Fixed half of a powered knee joint, at the lower end of the thigh. Datum: knee axis, u toward the hip, v toward the drive screw, in mm.

- Axle: 25 diameter, kept from turning. Spacers clamp on faces 20 apart; the turning cranks' bosses are 21 apart.
- Thigh plates: inner faces 44 apart, M5 holes at (59.5, -11) and (93, 8.5), 4 mm dowel holes at (63, -2.5) and (94, -2.5).
- Stops: two loose blocks, each with a 10 wide slot and an M3 screw, at 150 and 330 degrees from u. A pin on the shank strikes them with up to 9 kN.
- At full bend the 10 mm screw lies along v = 29.7, and the shank's bar comes up under the neck to about v = -19.
- Leads run from the axle to a 9 mm hole in the far plate at (80.7, 7.1). A 4 mm limit switch sits 22 from the axis.
- Screw force: 5.3 kN peak.

The 9 kN at the stops sets the material: 7075, milled from both sides. Each stop block sits astride a lug that is part of the tongue, 10 mm thick and 20 mm wide, with its flanks square to the pin's force. The mean shear is only 9000 / 200 = 45 MPa. Bending at the root is what matters, so the loaded root has a 3 mm radius.

The tongue is 20 mm wide and 29 mm in radius round the axle. At full bend the screw's lower side comes to v = 24.7, inside that radius, so I cut a groove 13 mm wide with its floor at 22.5. A small spot face in the floor gives the axle's set screw a square start.

Toward the hip the block widens to 44 mm and takes M5 threads and pressed dowels from both sides. The neck's lower face stays at -17.5, clear of the shank's bar. A 7.5 mm passage takes the leads back from the axle and out to the far side.

CAD program (FreeCAD, mm):

```python
"""Knee block."""

import math
import FreeCAD as App
import Part
from FreeCAD import Vector

RANGE = {"Hip": (-5, 120), "Knee": (-10, 130), "Ankle": (-25, 45)}
PITCH = {2: 0.4, 2.5: 0.45, 3: 0.5, 4: 0.7, 5: 0.8, 8: 1.25}
TAP_DRILL = {2.5: 2.05, 3: 2.5, 4: 3.3, 5: 4.2, 8: 6.8}
LEAD_IN = 0.3
DOWEL_D = 4
DOWEL_L = 16
PIN_PRESS = 0.02
DOWEL_SEAT = DOWEL_D - PIN_PRESS
DOWEL_SPARE = 1.5  # a blind hole is so much deeper than its dowel goes
SIDE_TAP = 11.5  # thread depth for the plates' M5 screws
HUB_R = 29
TONGUE_W = 20
AXLE_D = 25
AXLE_BORE = AXLE_D + 0.02  # in the tongue
AXLE_SCREW_AT = 55
HALL_R = 22
HALL_D = 4
STOP_AHEAD = 20  # degrees from the stop pin, at the end of a range, to the middle of the stop block
STOP_WALLS = (3, 2)
LUG_W, LUG_TOP, LUG_CORNER_R = 10, 34.3, 1.35  # its flanks are square to the pin's force, 9 kN of stalled drive and leg, so that the block is only squeezed
LUG_RELIEF, LUG_TAP = (28.5, 3), 6.5  # at the loaded root: the place along the pin, and the radius
STOP_NOSE_W = 8
CORNER_R = 6.5  # inside corners take a 12 mm cutter
LINK_W, PLATE_T = 44, 6  # between the plates; one plate
PLATE_START, PLATE_LOW, PLATE_EDGE, PLATE_TOP = 52, -20, 13.5, 50.5
PLATE_OUTLINE = [(PLATE_START, PLATE_LOW, 2), (96, PLATE_LOW, 3), (143, PLATE_EDGE, CORNER_R), (319, PLATE_EDGE, 4), (328, 25, 6), (310, PLATE_TOP, 3), (128, PLATE_TOP, 6), (PLATE_START, -5, 2)]
BLOCK_SCREWS = [(59.5, -11), (93, 8.5)]
BLOCK_DOWELS = [(63, -2.5), (94, -2.5)]
NECK_TOP, BLOCK_BACK = 14, 99
NECK_LOW = {"Knee": -17.5, "Ankle": PLATE_LOW}  # the knee's leaves room for the bar at full flexion
KNEE_NOTCH, KNEE_NOTCH_MOUTH = (27, 4.3), (50, NECK_LOW["Knee"])  # behind the flexion stop's lug: the place of its top along the pin, and its radius
KNEE_GROOVE_W, KNEE_GROOVE_V = 13, 22.5  # the screw lies in it at full flexion
KNEE_SPOT_D, KNEE_SPOT_R = 7, 23.5  # a spot face in the groove's floor, square to the axle's set screw, and its distance from the axis
HIP_NECK_ANGLE = -45
LEAD_WAY = {"Hip": (95, 0, 9), "Knee": (81, 5, 7.5), "Ankle": (81, 5, 7.5)}  # the sensor leads' radial passage: how far out they turn to the far side, its direction and its bore
LEAD_END = 8  # the passage ends in the axle's bore


def polar(r, angle, about=(0, 0)):
    return about[0] + r * math.cos(math.radians(angle)), about[1] + r * math.sin(math.radians(angle))


def heading(p, about=(0, 0)):
    return math.degrees(math.atan2(p[1] - about[1], p[0] - about[0]))


def turned(p, angle, about=(0, 0)):
    return polar(math.hypot(*p), heading(p) + angle, about)


def tangent(a, b):
    """Direction of the outward normal on the line that runs anticlockwise from circle a to circle b (x, y, r)."""
    return heading(b, a) - math.degrees(math.acos((a[2] - b[2]) / math.dist(a[:2], b[:2])))


def line(a, b):
    return Part.LineSegment(Vector(a[0], a[1], 0), Vector(b[0], b[1], 0)).toShape()


def arc(about, r, a, b):
    """The shorter arc between points a and b of a circle."""
    start, end = heading(a, about), heading(b, about)
    if (end - start) % 360 > 180:
        start, end = end, start
    end = start + (end - start) % 360
    circle = Part.Circle(Vector(about[0], about[1], 0), Vector(0, 0, 1), r)
    return Part.ArcOfCircle(circle, math.radians(start), math.radians(end)).toShape()


def path(*points):
    """Edges through corners (x, y), or (x, y, radius) where they are rounded."""
    edges, start = [], points[0]
    for a, p, b in zip(points, points[1:], points[2:]):
        if len(p) > 2:
            u, v = heading(a, p), heading(b, p)
            half = ((v - u + 180) % 360 - 180) / 2
            reach = p[2] / math.tan(math.radians(abs(half)))
            centre = polar(p[2] / math.sin(math.radians(abs(half))), u + half, p)
            arrive, leave = polar(reach, u, p), polar(reach, v, p)
            edges += [line(start, arrive), arc(centre, p[2], arrive, leave)]
            start = leave
        else:
            edges.append(line(start, p))
            start = p
    return edges + [line(start, points[-1])]


def slab(edges, z0, z1):
    """Extrudes a closed outline between two heights."""
    face = Part.Face(Part.Wire(edges))
    face.translate(Vector(0, 0, z0))
    return face.extrude(Vector(0, 0, z1 - z0))


def on(points, z, side=1):
    """Places on the face at height z, on the upper (1) or lower (-1) side, each looking out of the piece."""
    return [(Vector(x, y, side * z), Vector(0, 0, side)) for x, y in points]


def both(points, z):
    return on(points, z) + on(points, z, -1)


def radial(r, angle, z=0):
    return Vector(*polar(r, angle), z), Vector(*polar(1, angle), 0)


def drilled(part, places, d, depth):
    """Holes into the piece."""
    for point, way in places:
        part = part.cut(Part.makeCylinder(d / 2, depth, point, -way))
    return part


def eased(part, places, d):
    """90 degree lead-ins on holes."""
    for point, way in places:
        part = part.cut(Part.makeCone(d / 2 + LEAD_IN, d / 2, LEAD_IN, point, -way))
    return part


def reamed(part, places, d, depth):
    return eased(drilled(part, places, d, depth), places, d)


def pilot_depth(m, depth):
    return depth + 2 * PITCH[m]


def tapped(part, places, m, depth, through=False):
    part = drilled(part, places, m, depth)
    if not through:
        part = drilled(part, places, TAP_DRILL[m], pilot_depth(m, depth))
    return part


def dowel_depth(plate_t, length=DOWEL_L):
    return length - plate_t + DOWEL_SPARE


def link_angle(joint, angle):
    """Direction of the moving link, seen from its block's neck."""
    return 180 - HIP_NECK_ANGLE - angle if joint == "Hip" else 180 + angle if joint == "Knee" else 180 - angle


def stop_angles(joint):
    low, high = sorted(link_angle(joint, a) for a in RANGE[joint])
    return low - STOP_AHEAD, high + STOP_AHEAD


def by_pin(along, across):
    """A place at a stop, measured along and across the pin that lies against it."""
    return turned((along, across), -STOP_AHEAD)


def at_stop(joint, end, p):
    """A place at the first (0) or second (1) stop, in the block's coordinates."""
    return turned((p[0], p[1] if end else -p[1]), stop_angles(joint)[end])


LUG_FRONT = STOP_NOSE_W / 2 + STOP_WALLS[0]
LUG_REAR = LUG_FRONT + LUG_W


def lug_outline(rear_foot):
    """From the rim over the lug's top to the place rear_foot along its rear flank."""
    top = lambda across: (LUG_TOP, (across - LUG_TOP * math.sin(math.radians(STOP_AHEAD))) / math.cos(math.radians(STOP_AHEAD)), LUG_CORNER_R)
    return [by_pin(math.sqrt(HUB_R**2 - LUG_FRONT**2), LUG_FRONT), top(LUG_FRONT), top(LUG_REAR), by_pin(rear_foot, LUG_REAR)]


def lug_relief(joint, end):
    """Rounds the loaded root, and runs out in the rim: its place on the rim, and its edges from there to the lug."""
    along, r = LUG_RELIEF
    across = LUG_FRONT - CORNER_R
    root, mouth = (along, LUG_FRONT - r), (math.sqrt((HUB_R + CORNER_R)**2 - across**2), across)
    normal = tangent((*root, r), (*mouth, CORNER_R))
    off = math.hypot(*root) * math.cos(math.radians(normal - heading(root))) + r  # from the axis to the straight side
    rim = turned((off, math.sqrt(HUB_R**2 - off**2)), normal)
    inner = polar(r, normal, root)
    span = math.hypot(*root)
    meet = polar(HUB_R, heading(root) + math.degrees(math.acos((HUB_R**2 + span**2 - r**2) / (2 * HUB_R * span))))
    foot = (math.sqrt(HUB_R**2 - LUG_FRONT**2), LUG_FRONT)
    root, rim, inner, meet, foot = (at_stop(joint, end, by_pin(*p)) for p in (root, rim, inner, meet, foot))
    return rim, [line(rim, inner), arc(root, r, inner, meet), arc((0, 0), HUB_R, meet, foot)]


def lead_turn(joint):
    return polar(*LEAD_WAY[joint][:2])


def axle_screw_angle(joint):
    return LEAD_WAY[joint][1] + AXLE_SCREW_AT


def hall_place(joint):
    return polar(HALL_R, LEAD_WAY[joint][1])


BLOCK_NEAR = {"Hip": 1, "Knee": 1, "Ankle": -1}  # the side of each block's Z that is the near one


def tongue(joint, low, top, back):
    """The closed outline of hub, lugs and neck."""
    along, r = KNEE_NOTCH
    # the round corner between the hub and the first lug's rear flank
    across = LUG_REAR + CORNER_R
    rear_foot = math.sqrt((HUB_R + CORNER_R)**2 - across**2)
    rear_centre = at_stop(joint, 0, by_pin(rear_foot, across))
    rear_rim = polar(HUB_R, heading(rear_centre))

    rims, lugs = [], []
    for end, foot in ((0, rear_foot), (1, along)):
        rim, relief = lug_relief(joint, end)
        outline = [(*at_stop(joint, end, p), *p[2:]) for p in lug_outline(foot)]
        rims.append(rim)
        lugs.append(relief + path(*outline))

    root, crown = (at_stop(joint, 1, by_pin(along, LUG_REAR + k * r)) for k in (0, 1))
    notch_end = polar(r, tangent((*KNEE_NOTCH_MOUTH, 0), (*crown, r)), crown)

    # the round corner between the hub and the neck's top
    neck_r = 10
    neck_centre = (math.sqrt((HUB_R + neck_r)**2 - (top + neck_r)**2), top + neck_r)
    neck_rim = polar(HUB_R, heading(neck_centre))
    neck_start = (neck_centre[0], top)

    return [
        arc(crown, r, root, notch_end),
        *path(notch_end, KNEE_NOTCH_MOUTH, (back, low), (back, top), neck_start),
        arc(neck_centre, neck_r, neck_start, neck_rim),
        arc((0, 0), HUB_R, neck_rim, rear_rim),
        arc(rear_centre, CORNER_R, rear_rim, at_stop(joint, 0, by_pin(rear_foot, LUG_REAR))),
        *reversed(lugs[0]),
        arc((0, 0), HUB_R, *rims),
        *lugs[1],
    ]


def hub_holes(part, joint, back, width):
    """Axle bore, set screw, the lugs' threads, and the way of the sensor leads."""
    _, angle, d = LEAD_WAY[joint]
    far = -BLOCK_NEAR[joint]
    part = drilled(part, on([(0, 0)], TONGUE_W / 2), AXLE_BORE, TONGUE_W)
    part = eased(part, both([(0, 0)], TONGUE_W / 2), AXLE_BORE)
    part = tapped(part, [radial(LUG_TOP, a) for a in stop_angles(joint)], 3, LUG_TAP)
    part = tapped(part, [radial(HUB_R + 1, axle_screw_angle(joint))], 4, HUB_R + 1 - LEAD_END, through=True)
    part = drilled(part, [radial(back + 1, angle)], d, back + 1 - LEAD_END)
    part = reamed(part, on([lead_turn(joint)], width / 2, far), d, width / 2)
    return drilled(part, on([hall_place(joint)], TONGUE_W / 2, far), HALL_D + 0.1, TONGUE_W / 2)


joint = "Knee"

low = NECK_LOW[joint]
(u0, v0, _), (u1, v1, _) = PLATE_OUTLINE[-1], PLATE_OUTLINE[-2]
crest = u0 + (NECK_TOP - v0) * (u1 - u0) / (v1 - v0)  # the wide part follows the plates' sloping edge
block = slab(tongue(joint, low, NECK_TOP, crest), -TONGUE_W / 2, TONGUE_W / 2)
wide = path((u0, low), (BLOCK_BACK - 3, low), (BLOCK_BACK, low + 2), (BLOCK_BACK, NECK_TOP), (crest, NECK_TOP), (u0, v0), (u0, low))
block = block.fuse(slab(wide, -LINK_W / 2, LINK_W / 2)).removeSplitter()
block = block.cut(Part.makeBox(2 * HUB_R, HUB_R, KNEE_GROOVE_W, Vector(-HUB_R, KNEE_GROOVE_V, -KNEE_GROOVE_W / 2)))
block = drilled(block, [radial(HUB_R, axle_screw_angle(joint))], KNEE_SPOT_D, HUB_R - KNEE_SPOT_R)
block = tapped(block, both(BLOCK_SCREWS, LINK_W / 2), 5, SIDE_TAP)
block = reamed(block, both(BLOCK_DOWELS, LINK_W / 2), DOWEL_SEAT, dowel_depth(PLATE_T))
block = hub_holes(block, joint, BLOCK_BACK, LINK_W)

result = block
Part.show(result)
```
